- End segment of a robotic finger or thumb, where the two pulling lines are fixed. Three in each hand, 300 a year.
- Datum: hinge axis; y to the tip, z to the palm side.
- Hinges on a tongue 5 mm wide, 5.5 mm radius, 2.3 mm hole, with an M2 screw and lock nut. Behind it is a stop face at y = -4.6, z = -6 to -8. It bends 80 degrees, against a pad on the segment before.
- Lines: 0.8 mm, at x = ±5, each ending in a spliced eye for an M2 screw. They should pass the hinge 4.3 mm from its axis and pull 37 N each when stalled.
- A silicone ring, 8 mm bore, on the middle of the back pulls it straight.
- A closed rubber band, 5 x 1 mm, lies lengthwise round the ball for grip.
- It holds 40 g.
- At most 26 mm beyond the hinge and 21 mm wide.

The tip has to anchor two lines and still take a closed rubber band. It is ABS, filament printed with its palm side down; the fork runs along the layers. The small flat there is no footing: the band's groove and the two pockets leave only two slivers of it, about 0.9 x 0.3 mm. So it must be printed on a raft, with support under the ball and under the fork, which hangs 4.9 mm higher at the hinge.

It ends in a ball of 9.5 mm radius, 23 mm from the hinge. The fork's slot is 5.6 mm for the 5 mm tongue. A heel across its back stops the joint at straight and carries a headed post for the ring. The palm side slopes away near the hinge to clear the pad when bent.

Each line passes under a printed bar of 2.8 mm, centred 6.1 mm above the axis: 6.1 - 1.4 - 0.4 = 4.3 mm. It then runs out over the ball and down into a pocket, where one M2 cross screw holds both eyes, so a line can be replaced with a screwdriver.

The band lies in a groove round the ball. The heel would keep a closed band out, so a cranked slit, 1.2 mm wide, lets it through. The slit opens 4 mm off centre, beside the silicone ring.

The part in CadQuery (millimetres):

```python
"""Slim fingertip."""

from math import cos, radians, sin
import cadquery as cq

FIT = 0.3  # play of printed running and sliding fits
BONE_W = 14
BONE_BACK = 6
KNUCKLE_R = 5.5
SLOT_W = 5.6
SHOULDER = 8
HEEL_L, BRIDGE_L, BRIDGE_T, HEEL_R = 4.5, 5, 2, 1  # the heel butts on the anvil of the tongue: the joint stops at straight
LINE_X = 5
LUG_W = 1.6
LUG_FLOOR = 3
LUG_ROOF_R = 2
HOOK_AFTER = 2.5
HOOK_D, HOOK_HEAD_D, HOOK_NECK, HOOK_H = 3.6, 5.2, 1.8, 3.4
TIPS = {"Slim": (23, 9.5), "Broad": (27, 11.5)}  # length, radius of the ball
TIP_BASE_R, TIP_AXIS = 8.6, 1.5
TIP_NECK = {"Slim": 3, "Broad": 35}  # the ball runs on so many degrees past its widest
TIP_SLOT_L, TIP_GROOVE, TIP_FLAT = 10, 0.8, 0.6  # the flat faces the printer's bed, but groove and pockets leave next to nothing of it
TIP_BAR_AT, TIP_BAR_D = (6.5, 6.1), 2.8  # each strand passes under a round bar close to the hinge
BAND_SLIT_X, BAND_SLIT_W = 4, 1.2  # the grip band goes on through a cranked slit in the heel, which opens this far from the middle, beside the return band
ANCHOR_SETBACK = 1  # the tendon's screw, from the middle of the ball
ANCHORS = {"Slim": (-1, 7, 6.2), "Broad": (-3.5, 8.7, 8.7)}  # its height, and the seats of its head and its nut
ANCHOR_X, ANCHOR_POCKET = 3.5, (4.6, 1.6)  # a pocket on each side takes the spliced eye of a strand
CLEAR_M2 = 2.3
HEAD_ROOM_M2 = 4.6
NUT_ROOM_M2 = 4.2
HINGE_SEATS = (BONE_W / 2, 5.4)  # of a hinge screw's head and of its nut, from the middle of the bone
BRIDGE_BACK = BONE_BACK + BRIDGE_T


def hook():
    """A post on the back of a segment, with a mushroom head that keeps the return band on."""
    neck, head = HOOK_D / 2, HOOK_HEAD_D / 2
    return (
        cq.Workplane("XZ")
        .polyline([(0, -BRIDGE_BACK), (0, -BRIDGE_BACK - HOOK_H), (head, -BRIDGE_BACK - HOOK_H), (head, -BRIDGE_BACK - HOOK_NECK - head + neck),
                   (neck, -BRIDGE_BACK - HOOK_NECK), (neck, -BRIDGE_BACK)])
        .close()
        .revolve(360, (0, 0, 0), (0, 1, 0))
    )


def heel():
    """The back of a fork: it bridges the slot."""
    return (
        cq.Workplane("XY", origin=(0, -HEEL_L, -BRIDGE_BACK))
        .box(BONE_W, HEEL_L + BRIDGE_L, BRIDGE_BACK - 3, centered=(True, False, False))
        .faces("<Z").edges("|X").fillet(HEEL_R)
    )


def tendon_slits(end, roof):
    """Two slits in the palm side of a segment, from before its hinge to y = end; the tendon runs under the roof that bridges each."""
    slit = (
        cq.Workplane("XY", origin=(0, -SHOULDER, LUG_FLOOR))
        .box(LUG_W, end + SHOULDER, BONE_W, centered=(True, False, False))
        .faces("<Z").edges("|X and >Y").fillet(LUG_ROOF_R)
        .cut(roof)
    )
    return slit.translate((-LINE_X, 0, 0)).union(slit.translate((LINE_X, 0, 0)))


def tip_spine(kind):
    length, radius = TIPS[kind]
    return (
        cq.Workplane("YZ", origin=(0, length - radius, TIP_AXIS))
        .circle(radius - TIP_GROOVE)
        .extrude(SLOT_W, both=True)
        .cut(cq.Workplane("XY").box(3 * SLOT_W, length, 3 * radius).translate((0, TIP_SLOT_L - length / 2, 0)))
        .faces("<Y").edges("|X").fillet(3)
    )


def screw_and_nut_room(head_x, nut_x):
    """Along x: room for an M2 head on the left of a segment, and a hexagon that holds the nut on its right."""
    head = cq.Workplane("YZ", origin=(-head_x, 0, 0)).circle(HEAD_ROOM_M2 / 2).extrude(-BONE_W / 2)
    nut = cq.Workplane("YZ", origin=(nut_x, 0, 0)).polygon(6, NUT_ROOM_M2 / cos(radians(30))).extrude(BONE_W / 2)
    return head, nut


kind = "Slim"

length, radius = TIPS[kind]
ball, anchor, (anchor_z, *anchor_seats) = length - radius, length - radius - ANCHOR_SETBACK, ANCHORS[kind]
bar = cq.Workplane("YZ").center(*TIP_BAR_AT).circle(TIP_BAR_D / 2).extrude(LUG_W, both=True)
neck = (radius * cos(radians(TIP_NECK[kind])), ball - radius * sin(radians(TIP_NECK[kind])))
middle = radians((90 - TIP_NECK[kind]) / 2)
tip = (
    cq.Workplane("XY", origin=(0, 0, TIP_AXIS))
    .moveTo(0, length)
    .lineTo(0, -KNUCKLE_R - 1)
    .lineTo(TIP_BASE_R, -KNUCKLE_R - 1)
    .lineTo(*neck)
    .threePointArc((radius * cos(middle), ball + radius * sin(middle)), (0, length))
    .close()
    .revolve(360, (0, 0, 0), (0, 1, 0))
)

# round at the hinge, and sloped where it folds against the pad on the segment before
side = (
    cq.Workplane("YZ")
    .polyline([(0, -BONE_BACK), (BRIDGE_L + 1, -BONE_BACK), (ball, -radius), (length + 1, -radius), (length + 1, radius + 3), (ball, radius + 3),
               (BRIDGE_L, 7), (0, KNUCKLE_R)])
    .close()
    .extrude(radius + 1, both=True)
    .union(cq.Workplane("YZ").circle(KNUCKLE_R).extrude(radius + 1, both=True))
)
tip = tip.intersect(side)
tip = tip.cut(
    cq.Workplane("XY", origin=(0, 0, TIP_AXIS + radius - TIP_FLAT))
    .box(4 * radius, 4 * length, radius, centered=(True, True, False))
)
tip = tip.union(heel())

# slot for the tongue, and the groove of the grip band; the slit heel is printed on support and stands further off
slot = (
    cq.Workplane("YZ")
    .polyline([(-7, -BONE_BACK - FIT), (BRIDGE_L, -BONE_BACK - FIT), (BRIDGE_L, -15), (length + 1, -15), (length + 1, 15), (-7, 15)])
    .close()
    .extrude(SLOT_W / 2, both=True)
    .cut(tip_spine(kind))
)
tip = tip.cut(slot)

for width, height in ((BAND_SLIT_W, 2 * BRIDGE_T), (BAND_SLIT_X, BAND_SLIT_W)):
    tip = tip.cut(
        cq.Workplane("XY")
        .box(width, 2 * TIP_SLOT_L, height, centered=False)
        .translate((-BAND_SLIT_X - BAND_SLIT_W, BRIDGE_L + BAND_SLIT_W - 2 * TIP_SLOT_L, BAND_SLIT_W - BONE_BACK - FIT - height))
    )

tip = tip.cut(tendon_slits(TIP_BAR_AT[0] + TIP_BAR_D / 2 + LUG_W, bar))
tip = tip.union(hook().translate((0, HOOK_AFTER, 0)))

for place, seats in (((0, 0, 0), HINGE_SEATS), ((0, anchor, anchor_z), anchor_seats)):  # the hinge screw, and the screw through the tendon's two eyes
    for room in screw_and_nut_room(*seats):
        tip = tip.cut(room.translate(place))
    tip = tip.cut(cq.Workplane("YZ", origin=place).circle(CLEAR_M2 / 2).extrude(radius, both=True))

tip = tip.cut(
    cq.Workplane("XY", origin=(0, anchor, anchor_z - 2.5))
    .pushPoints([(-ANCHOR_X, 0), (ANCHOR_X, 0)])
    .slot2D(*ANCHOR_POCKET, angle=90)
    .extrude(2 * radius)
)

result = tip
```
